Inside a guard-door switch, one wheel links key, lock and door signal. 30,000 a year, 500,000 openings, dust and coolant; greased.

From its 5 mm axle, key out:
- The key's 3.2 mm crossbar arrives from the front, 7 mm above the axle, or from the top, 7 mm behind it. Both turn the wheel 80°, top towards rear.
- Guides 8.2 mm apart hold its faces.
- The 7.95 mm lock bolt presses up from below, its end at 10.5 mm. Hold it there until 55°, then let it rise 3 mm.
- A ball-ended 3 mm door rod runs through the bolt, sprung upwards with about 10 N. Its tip stands 9 mm below the axle, and must reach 6 mm by 50°.
- Two blockers put a tooth, 2.8 mm wide, 1.4 mm into each face, from 8.7 mm above the axle up to the rim.

A 1,500 N pull on the locked key must not drive the bolt out.

Three movements meet here, so pockets, track and notch have to keep their angles to each other. Metal injection moulding gives them in one piece of 420 stainless, which is then hardened for wear.

The bolt resists about 9 mm below the axle and takes 1,500 x 7 / 9 = 1,170 N. The bore sees (1,500 + 1,170) / (5 x 8) = 67 MPa.

The wheel is 21 mm across, so its rim holds the bolt down at 10.5 mm until the notch arrives. The notch is 3.5 mm deep, 0.5 mm more than the bolt's rise. Its flank is hollowed to a 4 mm radius and lies along the bolt's side, so a pull has no slope to wedge the bolt out.

Two key pockets, 4.2 mm wide and 90° apart, serve the two directions. The rod's track is 3.5 mm wide; a low crest holds the rod at rest, and from 50° it dwells at 6 mm. The blockers' slots are 3.8 mm wide and 1.45 mm deep.

The model, in CadQuery:

```python
"""Wheel. It has a pocket for the key from either slot, and a notch whose flank cups the bolt; y points up with the key out; greased"""

from math import cos, radians, sin, tan
import cadquery as cq

DRAFT = 0.6
STROKE, OVERRUN = 3, 0.5  # of bolt and rod, and what both may go below their rest
WHEEL_R, WHEEL_W, WHEEL_BORE, TRACK_W, NOTCH_LAND = 10.5, 8, 5.2, 3.5, 2
KEY_OFFSET, KEY_SAG, BAR_D, KEY_POCKET_W, POCKET_ANGLE = 7, 0.6, 3.2, 4.2, 46
LOCK_ANGLE, TURN = 55, 80  # the bolt rises into the notch anywhere between these turns of the wheel
ROD_REST, REST_SLOPE, CREST_AT, MID_RAMP, RAMP_END = 9, 22, 1.2, (7.6, 28), 50  # the track presses on the rod at 27 degrees at most
TOOTH_W = 2.8
TOOTH_LOW = 9.1
TOOTH_DEPTH = 1.45
BOLT_D = 8
ROD_D = 3


def polar(r, angle):
    return r * cos(radians(angle)), r * sin(radians(angle))


def outline(inset):
    """The wheel's face with its key pockets, drawn in by the draft."""
    r = WHEEL_R - inset
    pocket_at = KEY_OFFSET - KEY_SAG + (KEY_POCKET_W - BAR_D + WHEEL_R) / 2
    face = cq.Sketch().circle(r)
    for angle in (90 + POCKET_ANGLE, POCKET_ANGLE):
        face = face.push([polar(pocket_at, angle)]).slot(WHEEL_R, KEY_POCKET_W + 2 * inset, angle, mode="s")
    return (
        face.reset()
        .clean()
        .vertices()
        .filter(lambda v: v.Center().Length > r - 0.01 and v.Center().y > 1)
        .fillet(0.8 - inset)
        .reset()
    )


def over_rod(r, turn):
    """The point of the wheel that faces the rod after this turn."""
    return r * sin(radians(turn)), -r * cos(radians(turn))


def rod_track():
    """The rod rests against a wall behind a low crest, rises on a slow ramp, and dwells while the key goes home"""
    wall, dwell, slope, end = -ROD_D / 2 - 0.05, ROD_REST - STROKE, radians(REST_SLOPE), TURN + 17
    rest, crest = ((x, ROD_D / 2 / cos(slope) - ROD_REST - ROD_D / 2 - x * tan(slope)) for x in (wall, CREST_AT))
    return (
        cq.Workplane("XY", origin=(0, 0, -TRACK_W / 2))
        .polyline([over_rod(dwell, end), over_rod(2 * WHEEL_R, end), (wall, -2 * WHEEL_R), rest, crest])
        .threePointArc(over_rod(*MID_RAMP), over_rod(dwell, RAMP_END))
        .threePointArc(over_rod(dwell, TURN), over_rod(dwell, end))
        .close()
        .extrude(TRACK_W)
        .edges("|Z")
        .edges(cq.selectors.NearestToPointSelector((*crest, 0)))
        .fillet(0.8)
    )


floor, side = STROKE + OVERRUN - WHEEL_R, BOLT_D / 2 + 0.2
notch = (
    cq.Workplane("XY", origin=(0, 0, -WHEEL_W))
    .polyline([(-NOTCH_LAND, floor), (-NOTCH_LAND, -2 * WHEEL_R), (side, -2 * WHEEL_R), (side, floor)])
    .close()
    .extrude(2 * WHEEL_W)
)
notch = notch.edges("|Z").edges(">Y").edges("<X").fillet(0.5)
notch = notch.edges("|Z").edges(">Y").edges(">X").fillet(1.2)

# for a blocker's tooth
tooth_gap = (
    cq.Workplane("XY", origin=(0, TOOTH_LOW - 0.7 + WHEEL_R / 2, WHEEL_W / 2))
    .rect(TOOTH_W + 1, WHEEL_R)
    .extrude(-TOOTH_DEPTH)
    .edges("|Z")
    .fillet(0.3)
)

# keeps the walls even
inner, outer = 6.2 - 3.6 / 2, 6.2 + 3.6 / 2
start, middle, stop = 185, 185 + 85 / 2, 185 + 85
hollow = (
    cq.Workplane("XY", origin=(0, 0, WHEEL_W / 2))
    .moveTo(*polar(outer, start))
    .threePointArc(polar(outer, middle), polar(outer, stop))
    .tangentArcPoint(polar(inner, stop), relative=False)
    .threePointArc(polar(inner, middle), polar(inner, start))
    .tangentArcPoint(polar(outer, start), relative=False)
    .close()
    .extrude(-2)
)

# the flank that takes the locking force
cup = (
    cq.Workplane("XZ", origin=(0, floor, 0))
    .circle(BOLT_D / 2)
    .extrude(WHEEL_R)
    .faces(">Y")
    .edges()
    .fillet(0.5)
    .rotate((0, 0, 0), (0, 0, 1), LOCK_ANGLE)
)

bore = cq.Workplane("XY", origin=(0, 0, -WHEEL_W)).circle(WHEEL_BORE / 2).extrude(2 * WHEEL_W)

top = outline(WHEEL_W / 2 * tan(radians(DRAFT))).moved(cq.Location((0, 0, WHEEL_W / 2)))
wheel = (
    cq.Workplane("XY")
    .placeSketch(outline(0), top)
    .loft(ruled=True)
    .cut(tooth_gap)
    .cut(hollow)
    .mirror("XY", union=True)
    .cut(bore)
)
for turn in (LOCK_ANGLE, TURN):
    wheel = wheel.cut(notch.rotate((0, 0, 0), (0, 0, 1), turn))
wheel = wheel.cut(cup).cut(rod_track())

result = wheel
```
